Needed: the body round the last reducer of a robot's wrist. It ties the reducer's fixed ring and the tool bearing to the wrist. Datum: the wrist's end face, z toward the tool.

- Wrist: four M4 threads on 44 x 46 mm; a 50 mm bore, 12 mm deep, takes half of the fixed ring in its first 3 mm and the heads of the ring's screws behind it.
- Fixed ring: 50 mm across, from z = -3 to 3, eight M3 clearance holes on 44 mm, screwed from the wrist side.
- Flexing cup: 36 mm across, turning inside.
- Tool bearing: 41 mm outside, 8 mm wide, back face at z = 22.4, on a shim of 0.5 mm nominal, picked from 0.4 to 0.7 mm in steps of 0.02.
- A cap at z = 29 holds the bearing. The long M4 screws pass through cap and housing.
- Peak tipping 20 N m; peak twist 23 N m.
- Grease inside; liquid gasket seals both end faces of the housing. 1,000 yearly.

Ring and bearing must share one axis, so I bore both seats in one part. It is 6061-T6 bar, turned and bored, drilled, then milled to a 58 x 62 mm block with rounded corners. The corners give the four long screws their metal; a round body would have to be larger.

The housing's own 50 mm bore is 3 mm deep, so the fixed ring sits half in the wrist and half here and centres the housing without a separate spigot. Eight M3 threads hold the ring. At 3 kN each and friction of 0.15 they resist about 79 N m, well over 23.

A 38 mm bore leaves the flexing cup 1 mm all round. The bearing's seat is 41 mm and starts at z = 21.9, which leaves the 0.5 mm for the shim. The block ends 0.02 mm short of the cap's plane, so the cap nips the bearing first. Turning alone does not hold 0.02 mm over three parts, so the shim is picked at assembly to give it.

The model, in build123d:

```python
"""Twist housing. The origin is the wrist's centre, z toward the tool; the wrist's end face, the brief's datum, lies at z = 53."""

import math
from collections import namedtuple
from build123d import *

TOP = Plane.XY
LEAD = 0.5
Thread = namedtuple("Thread", "pitch core clear sink head key")
PIPE, UNION, GLAND = 9.7, 14, 25  # R 1/8, M14 x 1 and M25 x 1.5
THREADS = {3: Thread(0.5, 2.5, 3.4, 6.2, 5.5, 2.5), 4: Thread(0.7, 3.3, 4.5, 8, 7, 3), 5: Thread(0.8, 4.2, 5.5, 10, 8.5, 4), 6: Thread(1, 5, 6.6, 11, 10, 5),
           8: Thread(1.25, 6.8, 9, 14, 13, 6), 10: Thread(1.5, 8.5, 11, 17.5, 16, 8), 12: Thread(1.75, 10.2, 13, 20, 18, 10), 16: Thread(2, 14, 18, 26, 24, 14),
           PIPE: Thread(0.907, 8.8, 0, 0, 0, 5), UNION: Thread(1, 13, 14.5, 0, 0, 17), GLAND: Thread(1.5, 23.5, 0, 0, 0, 29), 32: Thread(1.5, 30.5, 0, 0, 0, 0)}
MINI_BODY = 50
MINI_SPLINE_T = 6
MINI_PCD = 44
MINI_OUT = 23.5
MINI_ROOM = 38
WRIST_FOOT = 53
BLOCK = (58, 62)
BLOCK_R = 9
BLOCK_HOLES = (44, 46)
MINI_AT = WRIST_FOOT - MINI_SPLINE_T / 2
FLANGE_BEARING = (25, 41, 8)
CLAMP_RING = (30, 1.9)
TWIST_CAP_AT = 82
LIGHT_NIP = 0.02
SHIM_T = 0.5
FLANGE_BEARING_AT = MINI_AT + MINI_OUT + CLAMP_RING[1]
CUT = Mode.SUBTRACT
ASIDE = Mode.PRIVATE


def polar(radius, degrees, at=(0, 0)):
    return at[0] + radius * math.cos(math.radians(degrees)), at[1] + radius * math.sin(math.radians(degrees))


def ring(pcd, count, start=None, at=(0, 0)):
    """A bolt circle; it straddles the axes unless start is given."""
    return [polar(pcd / 2, (180 / count if start is None else start) + 360 * k / count, at) for k in range(count)]


def corners(size, at=(0, 0)):
    return [(at[0] + a * size[0] / 2, at[1] + b * size[1] / 2) for a, b in ((-1, -1), (1, -1), (1, 1), (-1, 1))]


def outline(points):
    """A sketch through corners (a, b) or (a, b, radius)."""
    with BuildSketch() as sketch:
        with BuildLine():
            Polyline(*[p[:2] for p in points], close=True)
        make_face()
        for p in points:
            if len(p) > 2 and p[2]:
                fillet(sketch.vertices().sort_by_distance((p[0], p[1], 0))[0], p[2])
    return sketch.sketch.face()


def rounded(size, radius=0, at=(0, 0)):
    return outline([(*p, radius) for p in corners(size, at)])


def prism(plane, sketch, start, end, mode=Mode.ADD):
    """Extrudes a sketch between two levels of a plane."""
    return extrude(plane.offset(start) * sketch, abs(end - start), dir=plane.z_dir * math.copysign(1, end - start), mode=mode)


def turned(plane, profile, at=(0, 0), mode=Mode.ADD):
    """Revolves a profile of (diameter, level) or (diameter, level, radius) about the plane's normal."""
    centre = plane.from_local_coords((*at, 0))
    half = Plane(centre, x_dir=plane.y_dir, z_dir=plane.x_dir) * outline([(p[0] / 2, *p[1:]) for p in profile])
    return revolve(half, Axis(centre, plane.z_dir), mode=mode)


def stepped(start, *steps, inside=False, lead=LEAD):
    """The profile of steps (diameter, level at which it ends) from a level on, with a chamfer on each edge that stands out."""
    way, out, points = math.copysign(1, steps[-1][1] - start), -1 if inside else 1, []
    for k, (d, end) in enumerate(steps):
        proud = [d and (not 0 <= n < len(steps) or (d - steps[n][0]) * out > 2 * lead) for n in (k - 1, k + 1)]
        points += [(d - 2 * lead * out, start), (d, start + way * lead)] if proud[0] else [(d, start)]
        points += [(d, end - way * lead), (d - 2 * lead * out, end)] if proud[1] else [(d, end)]
        start = end
    return points


Holes = namedtuple("Holes", "plane level way points d depth thread thread_depth sink above through ream", defaults=(0, 0, 0, 0, False, 0))


def tapped(plane, level, way, points, size, depth, through=False):
    thread = THREADS[size]
    return Holes(plane, level, way, points, thread.core, depth if through else depth + 3 * thread.pitch, size, depth, through=through)


def bolted(plane, level, way, points, size, grip, above=0):
    """Clearance holes; the heads bear at the level, in counterbores that reach so far above it."""
    return Holes(plane, level, way, points, THREADS[size].clear, grip, sink=THREADS[size].sink if above else 0, above=above, through=True)


def spots(holes, lift=0):
    """The mouth of each hole, with z out of the work."""
    plane = holes.plane
    return [Plane(plane.from_local_coords((*p, holes.level + holes.way * lift)), x_dir=plane.x_dir, z_dir=plane.z_dir * holes.way).location for p in holes.points]


def drill(*groups):
    tools = []
    for h in groups:
        mouth = h.thread or h.ream or h.d
        profile = [(0, h.above), (h.sink, h.above), (h.sink, 0), (mouth, 0)] if h.sink else [(0, 1), (mouth, 1)]
        if 0 < h.thread_depth < h.depth:
            profile += [(mouth, -h.thread_depth), (h.d, -h.thread_depth)]
        profile += [(profile[-1][0], -h.depth), (0, -h.depth - (0 if h.through else h.d / 2 / math.tan(math.radians(70))))]
        tool = turned(TOP, profile, mode=ASIDE).solid()
        tools += [tool.moved(spot) for spot in spots(h)]
    add(tools, mode=CUT)


BLOCK_FRONT = TWIST_CAP_AT - LIGHT_NIP
BLOCK_SCREWS = {"wrist": bolted(TOP, WRIST_FOOT, -1, corners(BLOCK_HOLES), 4, BLOCK_FRONT - WRIST_FOOT), "reducer": tapped(TOP, MINI_AT + MINI_SPLINE_T, -1, ring(MINI_PCD, 8), 3, 8)}
BLOCK_BORE = stepped(WRIST_FOOT, (MINI_BODY, MINI_AT + MINI_SPLINE_T), (MINI_ROOM, FLANGE_BEARING_AT - SHIM_T), (FLANGE_BEARING[1], BLOCK_FRONT), inside=True, lead=0.3)
inside = BLOCK_BORE
holes = BLOCK_SCREWS

start, end = inside[0][1], inside[-1][1]
with BuildPart() as part:
    prism(TOP, rounded(BLOCK, BLOCK_R), start, end)
    turned(TOP, [(0, start), *inside, (0, end)], mode=CUT)
    drill(*holes.values())

result = part.part
```
